- This is the lower body of a small racing quadcopter. It holds the battery, and supports the camera from behind.
- Datum: the ground under the middle of the four motors; z up, nose toward -y.
- A 2 mm frame plate lies above, underside at z 18, with arms 6.2 mm wide, to be covered from below, running to motors at x ±39.4, y ±33.4.
- The upper body meets this one at z 20, and is 20.2 mm wide inside. Cable ties 2.5 mm wide clamp both bodies to the arms, 40.4 mm out from the centre.
- Packs: 68 to 70 x 17 to 18 x 12 to 13 mm, 28 g, up to a tenth thicker when swollen. They go in and out from behind without tools; release force 10 N at most.
- Two screw heads, 3.5 mm across, hang 1.3 mm under the plate at y ±18.
- A rear mount, 21 mm wide, closes the tail above the pack. It stands on this part at z 17.9, from y 37 to 42.2, and must be keyed to it. Ahead of it a heat sink hangs over the pack, down to z 22.6.
- The camera's back, 14 mm square, is centred at y -22.3, z 24.1 and leans back 35°. It needs a light spring load and a firm stop. The camera sits in a pod, which stands on this part's side walls at z 20 and ends 0.9 mm ahead of the camera's back.
- A USB plug must reach the centre from below with the pack out.
- Cooling air enters at the front. Dry outdoor use; 300 a year.

A long bay, a spring catch and four hollow arm fairings in one piece suit powder printing in PA12; the powder leaves by the bay's mouth and the open top.

The bay is 18.6 x 14.3 mm; a 13 mm pack swollen by a tenth fills its height with nothing to spare. From bulkhead to barb is 71.8 mm, so a foam pad takes up the spread in pack length. The catch is a floor tongue 12 mm wide, 1.8 mm thick and 28.6 mm long to its 3.5 mm barb. With a modulus of 1.7 GPa it frees the pack at about 4.4 N and 1.2 % strain. The barb stands behind the mouth, where a thumb finds its 30° ramp.

A 15 x 28 mm slot in the belly serves the thumb that pushes the pack out, and the USB plug. Rails keep the pack 0.6 mm below the screw heads. Posts behind the camera carry foam seats, with hard stops 0.4 mm from its back. Three slots in the chin admit air. The walls beside the pack are only 0.8 mm thick, the price of a narrow body.

The part in build123d (millimetres):

```python
"""Bottom shell."""

import math
from build123d import *

MOTOR_X, MOTOR_Y = 39.4, 33.4
ARM_LENGTH = math.hypot(MOTOR_X, MOTOR_Y)
ARM_ANGLE = math.degrees(math.atan2(MOTOR_Y, MOTOR_X))
CORNERS = {"front left": (-1, -1), "front right": (1, -1), "rear right": (1, 1), "rear left": (-1, 1)}
SEAM = 20  # top of the plate, where the two shells meet
WALL = 0.9
PLAY = 0.2  # between printed pieces
ROOM = 0.3  # where the errors of two printed pieces add up
LEAD_IN = 0.4  # where printed pieces go together
PLATE_T = 2
PLATE_Z = SEAM - PLATE_T
ARM_W, PAD_D = 6.2, 10.6
HUB_SQUARE, EAR_R, PLATE_FILLET = 28, 2.9, 2
STACK_PITCH = 25.5
STACK_R = STACK_PITCH / math.sqrt(2)
TOP_HALF = 11
BELLY_HALF = 10.1
NOSE_Y, NOSE_Z, CAMERA_TILT = -39.7, 15.5, 35  # the nose's lower edge, and its lean
NOSE = Plane((0, NOSE_Y, NOSE_Z), (1, 0, 0), (0, -math.cos(math.radians(CAMERA_TILT)), math.sin(math.radians(CAMERA_TILT))))
TAIL_Y, CHIN_Y = 39.5, -28.5
RIM_DEPTH, RIM_W = 1.8, 1.1
LAP_H, LAP_HALF = 1.6, TOP_HALF - WALL - PLAY  # the belly's wall reaches up inside the top shell
INNER_HALF = LAP_HALF - WALL
LAP_FRONT = (11.5, 13.3)  # where the lap's foot and top meet the pod's back, up the nose
TAIL_RIB, TAIL_RIB_X = 1, 7.6  # ribs that key the rear mount
INTAKE_W, INTAKE_PITCH, INTAKE_Z = 4, 5.4, (6.5, 12.5)  # three slots in the chin for cooling air
BATTERY = (17.5, 69, 12.5)
BAY_HALF, BAY_H, FLOOR_T = 9.3, 14.3, 1.8
CEILING_Z = FLOOR_T + BAY_H
RAIL_X, RAIL_Y, DECK_Y = 6.6, -25.4, 22.5
DECK_Z = CEILING_Z + 2 * WALL  # the deck lies on the rails
BULKHEAD_Y, BULKHEAD_T, BULKHEAD_TOP, BULKHEAD_RIB_TOP = -28.2, 1.2, 14.4, 11  # the pack's whole front end bears on it
CUSHION_FITTED = 2.8
BATTERY_Y = BULKHEAD_Y + CUSHION_FITTED
BATTERY_END = BATTERY_Y + BATTERY[1]
TONGUE_W, TONGUE_ROOT_Y, TONGUE_SLIT = 12, 15, 0.6  # the catch's spring: 4.4 N on the barb frees the pack
CATCH_W, CATCH_H, CATCH_LAND, CATCH_ANGLE = 8, 3.5, 0.8, 30  # the barb stands outside the mouth, where a thumb presses its ramp
FLARE_L, FLARE_SIDE, FLARE_UP = 1.8, 0.5, 0.9  # the mouth's lead-in
THUMB_SLOT, THUMB_SLOT_R, THUMB_SLOT_Y = (15, 28), 3, -5.5  # a thumb slides the pack out here, and a USB plug goes in
FAIRING_HALF = 4.3
FAIRING_ROOT_U = 14.6
KEEL_ROOT_U, KEEL_END_U, KEEL_ROOT_Z, KEEL_END_Z, KEEL_EDGE = 8, 42.8, 10.2, 14.2, 1
KEEL_TOP = SEAM - ROOM  # the fairings stay apart, so that the ties bear on the plate
KEEL_WALL = 1.3
TIE_U = 40.4
TIE_W = 2.5
JAW_U = TIE_U - TIE_W / 2  # from here on both fairings bear on the arm, so that the tie clamps it
CAMERA_BACK = 9.3
POD_BACK = 8.4
PAD = (2.5, 6, 3)
PAD_FITTED = 2.2
POST_X, POST_UP, POST_BACK_Y = 3.6, (11, 19), -19  # seats for the camera's foam pads, on either side of the front screw's nut
STOP_GAP, STOP_UP, STOP_BACK_Y = 0.4, (11, 21), -18  # beside each pad a hard stop takes a knock on the lens
MOUNT_HALF = 10.5
MOUNT_T = 2.6
MOUNT_Y = TAIL_Y + PLAY / 2
MOUTH_Y = MOUNT_Y + MOUNT_T


def both_sides(half):
    """An outline that is symmetric about its second axis, from its right half."""
    return half + [(-a, b) for a, b in reversed(half) if a]


def on_nose(across, up, depth=0.0):
    return tuple(NOSE.from_local_coords((across, up, -depth)))


def arm_place(corner):
    """Puts x along that arm."""
    sx, sy = CORNERS[corner]
    return Rot(0, 0, math.degrees(math.atan2(sy * MOTOR_Y, sx * MOTOR_X)))


def four_arms(solid):
    """A solid drawn along x, on the rear right arm and mirrored to the other three."""
    rear = arm_place("rear right") * solid
    pair = [rear, mirror(rear, Plane.YZ, mode=Mode.PRIVATE)]
    return pair + [mirror(s, Plane.XZ, mode=Mode.PRIVATE) for s in pair]


def plate_outline(grow=0.0):
    with BuildSketch(mode=Mode.PRIVATE) as outline:
        Rectangle(HUB_SQUARE, HUB_SQUARE, rotation=45)
        with PolarLocations(STACK_R, 4):
            Circle(EAR_R)
        for side in (1, -1):
            Rectangle(2 * ARM_LENGTH, ARM_W, rotation=side * ARM_ANGLE)
        with GridLocations(2 * MOTOR_X, 2 * MOTOR_Y, 2, 2):
            Circle(PAD_D / 2)
        fillet(outline.vertices(), PLATE_FILLET)
        if grow:
            offset(amount=grow)
    return outline.sketch


def keel_z(u):
    return KEEL_ROOT_Z + (KEEL_END_Z - KEEL_ROOT_Z) * (u - KEEL_ROOT_U) / (KEEL_END_U - KEEL_ROOT_U)


def keel_section(u, top, grow=0.0):
    """Across a lower fairing, as (v, z)."""
    half, low, edge = FAIRING_HALF + grow, keel_z(u) - grow, KEEL_EDGE + 0.6 * grow
    return both_sides([(half - edge, low), (half, low + edge), (half, top)])


def lower_fairing(end, grow=0.0):
    """With a negative grow, the trough inside it."""
    with BuildPart() as fairing:
        for u in (KEEL_ROOT_U, end):
            with BuildSketch(Plane.YZ.offset(u)):
                Polygon(*keel_section(u, KEEL_TOP, grow), align=None)
        loft(ruled=True)
    return fairing.part


def camera_post(depth, ups, back_y):
    """The side view of a post behind the camera, whose face lies at that depth; it stands on a rail."""
    low, high = (on_nose(0, up, depth)[1:] for up in ups)
    return [low, (low[0], CEILING_Z), (back_y, CEILING_Z), (back_y, high[1]), high]


top = SEAM + LAP_H
sill = on_nose(0, 0, RIM_DEPTH)
side_view = [(NOSE_Y, NOSE_Z), sill[1:], (CHIN_Y, 0), (TAIL_Y, 0), (TAIL_Y, top), on_nose(0, LAP_FRONT[1], POD_BACK + ROOM)[1:2] + (top,), (on_nose(0, LAP_FRONT[0], POD_BACK + ROOM)[1], SEAM), (on_nose(0, (SEAM - NOSE_Z) / NOSE.y_dir.Z)[1], SEAM)]
room = [on_nose(0, RIM_W, -1)[1:], on_nose(0, RIM_W, RIM_DEPTH + 1.4)[1:], (CHIN_Y, FLOOR_T), (TAIL_Y, FLOOR_T), (TAIL_Y, top), (NOSE_Y, top)]
chin_y = lambda z: CHIN_Y + (sill[1] - CHIN_Y) * z / sill[2]
fairings, troughs, seat = four_arms(lower_fairing(KEEL_END_U)), four_arms(lower_fairing(JAW_U, -KEEL_WALL)), plate_outline(PLAY)
with BuildPart() as funnel:  # leads an arm into its seat
    with BuildSketch(Plane.YZ.offset(FAIRING_ROOT_U)):
        Polygon(*both_sides([(ARM_W / 2 + PLAY, KEEL_TOP - 2 * LEAD_IN), (ARM_W / 2 + PLAY + LEAD_IN, KEEL_TOP)]), align=None)
    extrude(amount=KEEL_END_U - FAIRING_ROOT_U)
with BuildPart() as shell:
    add(fairings)
    add(troughs, mode=Mode.SUBTRACT)
    with BuildSketch(Plane.YZ):
        Polygon(*side_view, align=None)
    extrude(amount=BELLY_HALF, both=True)
    with BuildSketch(Plane.YZ):
        Polygon(*room, align=None)
    extrude(amount=INNER_HALF, both=True, mode=Mode.SUBTRACT)
    with BuildSketch(Plane.XZ.offset(-TAIL_Y)):  # the lap is set back, and tapers into the top shell
        Polygon((LAP_HALF, KEEL_TOP), (TOP_HALF, KEEL_TOP), (TOP_HALF, top), (LAP_HALF - LEAD_IN, top), (LAP_HALF, top - 2 * LEAD_IN), align=None)
        mirror(about=Plane.YZ)
    extrude(amount=TAIL_Y - NOSE_Y, mode=Mode.SUBTRACT)
    with BuildSketch(Plane.XZ.offset(-MOUTH_Y)):  # the collar round the bay's mouth: part of the belly, since loose legs of nylon would snap
        Rectangle(2 * MOUNT_HALF, DECK_Z, align=(Align.CENTER, Align.MIN))
    extrude(amount=MOUTH_Y - TAIL_Y)
    with BuildSketch(Plane.XY.offset(FLOOR_T)):  # the bulkhead ahead of the battery, braced against the chin
        with Locations((0, BULKHEAD_Y - BULKHEAD_T / 2)):
            Rectangle(2 * INNER_HALF, BULKHEAD_T)
    extrude(amount=BULKHEAD_TOP - FLOOR_T)
    with BuildSketch(*[Plane.YZ.offset(side * INTAKE_PITCH / 2) for side in (1, -1)]):
        Polygon((CHIN_Y, FLOOR_T), (CHIN_Y, BULKHEAD_RIB_TOP), (chin_y(BULKHEAD_RIB_TOP) + WALL / 2, BULKHEAD_RIB_TOP), (chin_y(FLOOR_T) + WALL / 2, FLOOR_T), align=None)
    extrude(amount=WALL / 2, both=True)
    with BuildSketch(Plane.XZ.offset(BULKHEAD_T - BULKHEAD_Y)):  # air intakes
        with Locations((0, sum(INTAKE_Z) / 2)), GridLocations(INTAKE_PITCH, 0, 3, 1):
            RectangleRounded(INTAKE_W, INTAKE_Z[1] - INTAKE_Z[0], 1)
    extrude(amount=BULKHEAD_Y - NOSE_Y, mode=Mode.SUBTRACT)
    with BuildSketch(Plane.XZ.offset(-MOUTH_Y)):  # the bay
        with Locations((0, FLOOR_T + BAY_H / 2)):
            Rectangle(2 * BAY_HALF, BAY_H)
    extrude(amount=MOUTH_Y - BULKHEAD_Y, mode=Mode.SUBTRACT)
    for y, flare in ((MOUTH_Y - FLARE_L, 0), (MOUTH_Y, 1)):
        with BuildSketch(Plane.XZ.offset(-y)):
            with Locations((0, FLOOR_T + BAY_H / 2)):
                Rectangle(2 * (BAY_HALF + flare * FLARE_SIDE), BAY_H + 2 * flare * FLARE_UP)
    loft(ruled=True, mode=Mode.SUBTRACT)
    with BuildSketch(Plane.XY.offset(CEILING_Z)):  # rails over the battery
        with Locations((0, (RAIL_Y + TAIL_Y) / 2)):
            Rectangle(2 * INNER_HALF, TAIL_Y - RAIL_Y)
            Rectangle(2 * RAIL_X, TAIL_Y - RAIL_Y, mode=Mode.SUBTRACT)
    extrude(amount=WALL)
    with BuildSketch(Plane.XY.offset(DECK_Z)):  # the deck, between battery and heat sink
        with Locations((0, (DECK_Y + TAIL_Y) / 2)):
            Rectangle(2 * INNER_HALF, TAIL_Y - DECK_Y)
    extrude(amount=-WALL)
    with BuildSketch(Plane.XZ.offset(-TAIL_Y)):  # ribs that key the rear mount
        Polygon((TAIL_RIB_X, DECK_Z), (INNER_HALF, DECK_Z), (INNER_HALF, top), (TAIL_RIB_X + 2 * LEAD_IN, top), (TAIL_RIB_X, top - 2 * LEAD_IN), align=None)
        mirror(about=Plane.YZ)
    extrude(amount=TAIL_RIB)
    for start, outline in ((POST_X, camera_post(CAMERA_BACK + PAD_FITTED, POST_UP, POST_BACK_Y)), (POST_X + PAD[0], camera_post(CAMERA_BACK + STOP_GAP, STOP_UP, STOP_BACK_Y))):
        with BuildSketch(Plane.YZ.offset(start), Plane.YZ.offset(-INNER_HALF)):
            Polygon(*outline, align=None)
        extrude(amount=INNER_HALF - start)
    extrude(Pos(0, 0, PLATE_Z) * seat, amount=top, mode=Mode.SUBTRACT)
    add(four_arms(funnel.part), mode=Mode.SUBTRACT)
    with BuildSketch(Plane.XY.offset(SEAM)):  # the lap stops short of the circuit boards above the plate
        Rectangle(2 * TOP_HALF, 2 * STACK_R)
    extrude(amount=LAP_H, mode=Mode.SUBTRACT)
    with BuildSketch():  # the thumb slot, and the slits that free the catch's tongue
        with Locations((0, THUMB_SLOT_Y)):
            RectangleRounded(*THUMB_SLOT, THUMB_SLOT_R)
        with Locations((0, MOUTH_Y)), GridLocations(TONGUE_W + TONGUE_SLIT, 0, 2, 1):
            SlotOverall(2 * (MOUTH_Y - TONGUE_ROOT_Y), TONGUE_SLIT, rotation=90)
    extrude(amount=FLOOR_T, mode=Mode.SUBTRACT)
    with BuildSketch(Plane.YZ):  # the barb, square to the pack's end
        crest, tip = FLOOR_T + CATCH_H, BATTERY_END + CATCH_LAND + CATCH_H / math.tan(math.radians(CATCH_ANGLE))
        Polygon((MOUTH_Y - FLARE_L, 0), (tip, 0), (tip, FLOOR_T), (BATTERY_END + CATCH_LAND, crest), (BATTERY_END, crest), (BATTERY_END, FLOOR_T), (MOUTH_Y - FLARE_L, FLOOR_T), align=None)
    extrude(amount=CATCH_W / 2, both=True)

result = shell.part
```
